A robot wrist bends about a hollow reducer. The drive for the tool's rotation must pass through the middle of that reducer, from a belt pulley on one side to a gear train on the other.

Positions along the axis, from the reducer's output face, positive toward the pulley:
- Ball bearings 8 x 16 x 5 mm at −5 to 0 and 42 to 47.
- A lip seal for an 8 mm shaft at 0.5 to 3.5.
- The reducer's bore narrows to 9 mm between 16 and 40.
- Pulley: 8 mm bore, 47 to 61.5, with a keyway for a 3 mm key.
- Driven gear: 41 teeth, module 1, 20°, at −21 to −13, its axis 32.5 mm away.

Torque peaks at 1.5 N m, with frequent reversals, at up to 3,300 rpm. The gear side runs in grease. The piece goes in from the gear side. 1,500 a year.

The centre distance sets the gear: 2 × 32.5 − 41 = 24 teeth, 26 mm across the tips. I make gear and shaft in one piece, since a separate gear would need a second key and add play to a drive that reverses all the time.

The blank is turned from 16MnCr5, and the teeth are hobbed over 8 mm and case hardened. The 8 mm seats are ground afterwards for bearings and seal. The shaft stays at 8 mm through the reducer, 0.5 mm clear of its bore all round.

A 10.4 mm collar behind the gear rests on the first bearing's inner ring and sets the shaft's depth. The key seat is 10 mm long and 1.8 mm deep. Taking only the 6.2 mm left there as a round bar, 1.5 N m gives 16 × 1,500/(π × 6.2³) = 32 MPa.

The pulley end enters the seal against the lip, which faces the grease. A plain 0.4 mm chamfer would still leave 7.2 mm across there, and the lip could fold back. So the end has a polished cone at 25° to the axis, 1.6 mm long, down to 6.5 mm. A key seat at 50 to 60 would run 0.6 mm into that cone, so it lies at 49 to 59, still inside the pulley. It passes the lip too, and sharp edges would cut it. They are broken by 0.2 mm after grinding, and a plastic blank fills the seat flush until it is through the second bearing.

In a plain corner between the first bearing's seat and the collar, a grinding wheel would leave a fillet that holds the bearing off the collar, since the bearing's own corner clears only 0.2 mm. So a groove 1 mm wide, 0.2 mm deeper than the finished seat, is turned there. It leaves 7.6 mm, more than at the key seat, but here the overhung gear also bends the shaft. The teeth push with 1,500/(12 × cos 20°) = 133 N, 12 mm away, which gives 32 × 133 × 12/(π × 7.6³) = 37 MPa, little for this steel even with a notch.

CAD program (build123d, mm):

```python
"""J6 shaft."""

from dataclasses import dataclass, replace
from math import acos, cos, degrees, pi, radians, sin, tan
from build123d import *

UP, DOWN, LEFT, RIGHT, FORE, AFT = (Vector(v) for v in ((0, 0, 1), (0, 0, -1), (0, 1, 0), (0, -1, 0), (1, 0, 0), (-1, 0, 0)))
LEAD_IN = 0.5
SLIP = 0.01
PITCH = {3: 0.5, 4: 0.7, 5: 0.8, 6: 1, 8: 1.25, 10: 1.5, 12: 1.5, 16: 2, 18: 1, 20: 1.5}  # M12, M18 and M20 are fine threads
KEYS = {3: (1.2, 1.4), 6: (2.5, 2.8), 8: (3, 3.3)}  # DIN 6885, by width: how far the key stands out of its shaft, depth of the hub's keyway


def frame(origin, way, across=None):
    """The place whose z runs along way and whose x along across."""
    return Plane(origin, across or (LEFT if abs(Vector(way).X) > 0.5 else FORE), way).location


def point(place, *xyz):
    return (place * Pos(*xyz)).position


def heading(place, way):
    return point(place, *way) - place.position


def polar(radius, angle):
    return radius * cos(radians(angle)), radius * sin(radians(angle))


def oblong(u0, u1, v0, v1, radius=0):
    return [(u0, v0, radius), (u1, v0, radius), (u1, v1, radius), (u0, v1, radius)]


def inset(corners, by, least=1):
    """The corners (u, v, radius) of an anticlockwise outline, moved inward."""
    moved = []
    for before, (u, v, radius), after in zip(corners[-1:] + corners[:-1], corners, corners[1:] + corners[:1]):
        into, out = (Vector(u, v) - Vector(before[:2])).normalized(), (Vector(after[:2]) - Vector(u, v)).normalized()
        shift = UP.cross(into + out) * (by / (1 + into.dot(out)))
        moved.append((u + shift.X, v + shift.Y, radius and max(radius - (by if into.cross(out).Z > 0 else -by), least)))
    return moved


@dataclass(frozen=True)
class Cut:
    """A machined feature. It starts at each of spots and goes depth deep; way points out of the metal.

    face: all above the spot; pocket: within corners; seat: round; bore: round, H7; fit: a bore with a lead-in; lead-in, spot face, hole, ream, tap: as named.
    """
    kind: str
    way: Vector
    spots: list
    d: float = 0
    depth: float = 0
    beyond: float = 0  # the tap drill's depth under a blind thread
    corners: list = None
    bare: bool = False  # a hole that nothing covers: its mouth is deburred with a countersink

    def moved(self, place):
        return replace(self, way=heading(place, self.way), spots=[point(place, *s) for s in self.spots])


MODULE = 1
J6_SHAFT_TEETH = 24
BACKLASH = 0.06


def tip_radius(teeth, module=MODULE):
    return module * (teeth + 2) / 2


def stepped(outside, inside):
    """A section from the steps (diameter, from z, to z) of the outside and of the bore."""
    up, down = ([(d / 2, z) for d, *ends in steps for z in ends] for steps in (outside, inside))
    return up + down[::-1]


# A groove at the collar gives the grinding wheel room; the polished cone at the end opens the seal's lip as the shaft is pushed in.
J6_SHAFT = stepped([(2 * tip_radius(J6_SHAFT_TEETH), -20.5, -12.5), (10.4, -12.5, -5), (7.6, -5, -4.2), (8 - SLIP, -4, 59.4), (6.5, 61)], [(0, -20.5, 61)])
WRIST_KEY, J6_KEY_SPAN = 3, (49, 59)


def plane_at(axis, level):
    """The sketch plane square to an axis: (y, z) on "x", (x, z) on "y", (x, y) on "z"."""
    return {"x": Plane.YZ.offset(level), "y": Plane.XZ.offset(-level), "z": Plane.XY.offset(level)}[axis]


def outline(corners, axis="y", level=0):
    """A sketch through corners (u, v) or (u, v, radius)."""
    bends = []
    for before, corner, after in zip(corners[-1:] + corners[:-1], corners, corners[1:] + corners[:1]):
        at, radius = Vector(corner[:2]), corner[2] if len(corner) > 2 else 0
        back, on = (Vector(before[:2]) - at).normalized(), (Vector(after[:2]) - at).normalized()
        half = radians(back.get_angle(on)) / 2
        bends.append((at + back * radius / tan(half), at + (back + on).normalized() * radius * (1 / sin(half) - 1), at + on * radius / tan(half)) if radius else (at,))
    sides = []
    for bend, following in zip(bends, bends[1:] + bends[:1]):
        sides += [Edge.make_three_point_arc(*bend)] if len(bend) > 1 else []
        sides += [Edge.make_line(bend[-1], following[0])] if (bend[-1] - following[0]).length > 1e-6 else []
    return plane_at(axis, level) * Face(Wire(sides))


def pad(axis, start, end, corners, draft=0, edge=0):
    """An extrusion along an axis from start to end, with draft, and its far edge rounded."""
    way = {"x": FORE, "y": LEFT, "z": UP}[axis] * (1 if end > start else -1)
    with BuildPart(mode=Mode.PRIVATE) as solid:
        if draft:
            loft([outline(corners, axis, start), outline(inset(corners, abs(end - start) * tan(radians(draft))), axis, end)], ruled=True)
        else:
            extrude(outline(corners, axis, start), abs(end - start), dir=way)
        if edge:
            fillet(solid.faces().sort_by(Axis((0, 0, 0), way))[-1].edges(), edge)
    return solid.part


def barrel(origin, way, section):
    """A section (radius, distance along way[, corner radius]) revolved about a line."""
    with BuildPart(mode=Mode.PRIVATE) as solid:
        revolve(outline(section), Axis.Z)
    return frame(origin, way) * solid.part


def cutters(cuts):
    """The solids that a list of machined features takes away."""
    solids = []
    for cut in cuts:
        r, core = cut.d / 2, (cut.d - PITCH.get(cut.d, 0)) / 2
        if cut.kind == "face":
            solids.append(Solid.make_cylinder(900, 40, Plane(cut.spots[0], z_dir=cut.way)))
        elif cut.kind == "pocket":
            k = [abs(round(v)) for v in cut.way].index(1)
            top = tuple(cut.spots[0])[k]
            solids.append(pad("xyz"[k], top, top - tuple(cut.way)[k] * cut.depth, cut.corners))
        else:
            mouth = [(r + LEAD_IN, 0), (r, -LEAD_IN)] if cut.kind in ("fit", "lead-in") else [(r, 0)]
            floor = [(core, -cut.depth), (core, -cut.depth - cut.beyond)] if cut.beyond else []
            tool = barrel((0, 0, 0), UP, [(0, 0), *mouth, (r, -cut.depth), *floor, (0, -cut.depth - cut.beyond)])
            solids += [Plane(spot, z_dir=cut.way).location * tool for spot in cut.spots]
    return solids


def chamfered(section, size=0.4):
    """The section with a lead-in on each square outside corner."""
    result = []
    for before, corner, after in zip(section[-1:] + section[:-1], section, section[1:] + section[:1]):
        at = Vector(corner)
        back, on = Vector(before) - at, Vector(after) - at
        square = abs(back.dot(on)) < 1e-6 and on.cross(back).Z > 0 and at.X > 0
        result += [(round(p.X, 4), round(p.Y, 4)) for p in (at + back.normalized() * size, at + on.normalized() * size)] if square else [corner]
    return result


def turned(section, cuts=(), gaps=None, long=0):
    """A revolved piece with its holes; gaps is the sketch of its tooth spaces, or of a groove."""
    with BuildPart() as piece:
        revolve(outline(chamfered(section)), Axis.Z)
        if gaps:
            extrude(gaps, long, dir=UP, mode=Mode.SUBTRACT)
        if cuts:
            add(cutters(cuts), mode=Mode.SUBTRACT)
    return piece.part


def span(section, radius):
    """From and to z of the step that has this radius."""
    heights = [z for r, z in section if abs(r - radius) < 1e-6]
    return min(heights), max(heights)


J6_KEY = oblong(-WRIST_KEY / 2, WRIST_KEY / 2, *J6_KEY_SPAN, WRIST_KEY / 2)
J6_KEY_SEAT = Cut("pocket", FORE, [(4 + KEYS[WRIST_KEY][0], 0, 0)], depth=WRIST_KEY, corners=J6_KEY)  # its edges are broken by 0.2 after grinding, for the seal's lip
section = J6_SHAFT
teeth = J6_SHAFT_TEETH
module = MODULE
cuts = [J6_KEY_SEAT]

pitch = module * teeth / 2
base, root, over = pitch * cos(radians(20)), pitch - 1.25 * module, pitch + 1.1 * module

def flank(radius, side):
    roll = acos(min(base / radius, 1))
    half_tooth = (pi * module / 2 - BACKLASH) / (2 * pitch) + tan(radians(20)) - radians(20) - tan(roll) + roll
    return polar(radius, side * (180 / teeth - degrees(half_tooth)))

start = max(base, root)
low, high = span(section, tip_radius(teeth, module))
with BuildSketch() as gap:
    with BuildLine():
        for side in (-1, 1):
            ThreePointArc(flank(start, side), flank((start + over) / 2, side), flank(over, side))
            if root < base:
                Line(flank(root, side), flank(start, side))
        for radius in (root, over):
            Line(flank(radius, -1), flank(radius, 1))
    make_face()

result = turned(section, cuts, [Pos(0, 0, low) * Rot(0, 0, (k + 0.5) * 360 / teeth) * gap.face() for k in range(teeth)], high - low)
```
